We need the shaft that takes torque from a differential side gear to the planetary set beside it, 3,370 Nm at peak.

Positions are from the middle of the axle, along its axis. The differential's cross pins reach out to 11 mm. The side gear has an internal spline of 40 teeth, module 1, 20°, from 24.5 to 52 mm, and beyond it the way through is 43.5 mm wide as far as 92 mm. Three planets of 28 teeth, module 3, 20°, run from 130 to 176 mm with their axes 72 mm from ours. A thrust spacer faces the shaft's outer end at 187 mm.

The planets must share the load evenly, although the case and the carrier won't be perfectly in line. Oil splash reaches everything. Build rate: 3,000 a year.

To share the load, the shaft floats. It has no bearing: three planets centre one end, and the spline lets the other end tilt a little. The pins and the spacer stop it endways, with about 0.5 mm of play at each.

A centre distance of 72 mm with 28-tooth planets leaves 20 teeth for the sun. They are 50 mm long and overlap the planets by about 2 mm at each end, so the play never uncovers a tooth.

The spline is 42 mm over its tips and passes through the 43.5 mm way. Between spline and teeth the neck is 37.25 mm, just under the spline's roots, so both hobs run out freely. It is the weakest section, with 332 MPa in shear at the peak. Fillets of 6 and 7 mm ease its ends. Case-hardening steel, turned and hobbed in one piece, then carburised and ground, suits the teeth and the neck.

The model, in FreeCAD:

```python
"""Sun shaft."""

import FreeCAD as App
import Part
from FreeCAD import Vector
from math import acos, cos, degrees, pi, radians, sin, tan

SUN_TEETH = 20
MODULE = 3
BACKLASH = 0.3
SUN_SPLINE = (40, 1)
SPLINE_PLAY = 0.12
SPIDER_D = 22
SPACER_SEAT = 192
SPACER_T = 5
SUN_FROM, SUN_SPLINE_TO, SUN_TEETH_FROM, SUN_TEETH_TO, SUN_TO = SPIDER_D / 2 + 0.5, 54, 128, 178, SPACER_SEAT - SPACER_T - 0.5


def polar(r, angle):
    return Vector(r * cos(radians(angle)), r * sin(radians(angle)), 0)


def outline(points):
    """A flat shape through (x, z) or (x, z, corner); the first point is sharp."""
    corners = [Vector(p[0], 0, p[1]) for p in points]
    edges = []
    last = corners[0]
    for i in range(1, len(points)):
        corner = corners[i]
        if len(points[i]) == 2:
            edges.append(Part.LineSegment(last, corner).toShape())
            last = corner
            continue
        size = points[i][2]
        back = (corners[i - 1] - corner).normalize()
        ahead = (corners[(i + 1) % len(corners)] - corner).normalize()
        half = back.getAngle(ahead) / 2
        reach = size / tan(half) if size > 0 else -size
        start, end = corner + back * reach, corner + ahead * reach
        edges.append(Part.LineSegment(last, start).toShape())
        if size > 0:
            middle = corner + (back + ahead).normalize() * (size / sin(half) - size)
            edges.append(Part.Arc(start, middle, end).toShape())
        else:
            edges.append(Part.LineSegment(start, end).toShape())
        last = end
    edges.append(Part.LineSegment(last, corners[0]).toShape())
    return Part.Face(Part.Wire(edges))


def turned(outside):
    """A body of revolution; the profile rises along z."""
    profile = outline([(d / 2, *rest) for d, *rest in outside])
    return profile.revolve(Vector(0, 0, 0), Vector(0, 0, 1), 360)


def spur(teeth, module, thinner=0.0, addendum=1.0, dedendum=1.25):
    """Outline of 20 degree involute teeth, one of them on the x axis."""
    pitch = teeth * module / 2
    base, root, tip = pitch * cos(radians(20)), pitch - dedendum * module, pitch + addendum * module

    def involute(r):
        a = acos(base / max(r, base))
        return tan(a) - a

    def half(r):
        return degrees((pi * module / 2 - thinner) / (2 * pitch) + involute(pitch) - involute(r))

    def flank(points):
        curve = Part.BSplineCurve()
        curve.interpolate(points)
        return curve

    radii = [base + (tip - base) * t for t in (0, 0.1, 0.3, 0.6, 1)]
    step = 360 / teeth
    curves = []
    for k in range(teeth):
        middle = k * step
        rising = [polar(r, middle - half(r)) for r in radii]
        falling = [polar(r, middle + half(r)) for r in reversed(radii)]
        foot = polar(root, middle + half(base))
        curves += [
            Part.LineSegment(polar(root, middle - half(base)), rising[0]),
            flank(rising),
            Part.Arc(rising[-1], polar(tip, middle), falling[0]),
            flank(falling),
            Part.LineSegment(falling[-1], foot),
            Part.Arc(foot, polar(root, middle + step / 2), polar(root, middle + step - half(base))),
        ]
    return Part.Wire([curve.toShape() for curve in curves])


def tip_d(teeth, module):
    return module * (teeth + 2)


def root_d(teeth, module):
    return module * (teeth - 2.5)


def spur_cut(teeth, module, thinner, start, end):
    """What the hob takes from a shaft."""
    blank = Part.makeCylinder(tip_d(teeth, module) / 2 + 1, end - start)
    gear = Part.Face(spur(teeth, module, thinner=thinner, addendum=1.1)).extrude(Vector(0, 0, end - start))
    return blank.cut(gear).translated(Vector(0, 0, start))


SUN_NECK = root_d(*SUN_SPLINE) - 0.25
SUN_D = tip_d(SUN_TEETH, MODULE)
SUN_OUTSIDE = [(tip_d(*SUN_SPLINE), SUN_FROM, -1.5), (tip_d(*SUN_SPLINE), SUN_SPLINE_TO), (SUN_NECK, SUN_SPLINE_TO + 8, 6), (SUN_NECK, SUN_TEETH_FROM, 7),
               (SUN_D, SUN_TEETH_FROM, -1), (SUN_D, SUN_TEETH_TO, -1), (48, SUN_TEETH_TO, 1), (48, SUN_TO, -1)]

# Half a spline pitch of turn puts the seam of the round faces in a gap between teeth
shaft = turned([(0, SUN_FROM), *SUN_OUTSIDE, (0, SUN_TO)]).rotated(Vector(0, 0, 0), Vector(0, 0, 1), 180 / SUN_SPLINE[0])

result = (
    shaft
    .cut(spur_cut(*SUN_SPLINE, SPLINE_PLAY / 2, SUN_FROM, SUN_SPLINE_TO + 10))
    .cut(spur_cut(SUN_TEETH, MODULE, BACKLASH / 2, SUN_TEETH_FROM, SUN_TEETH_TO))
)
Part.show(result)
```
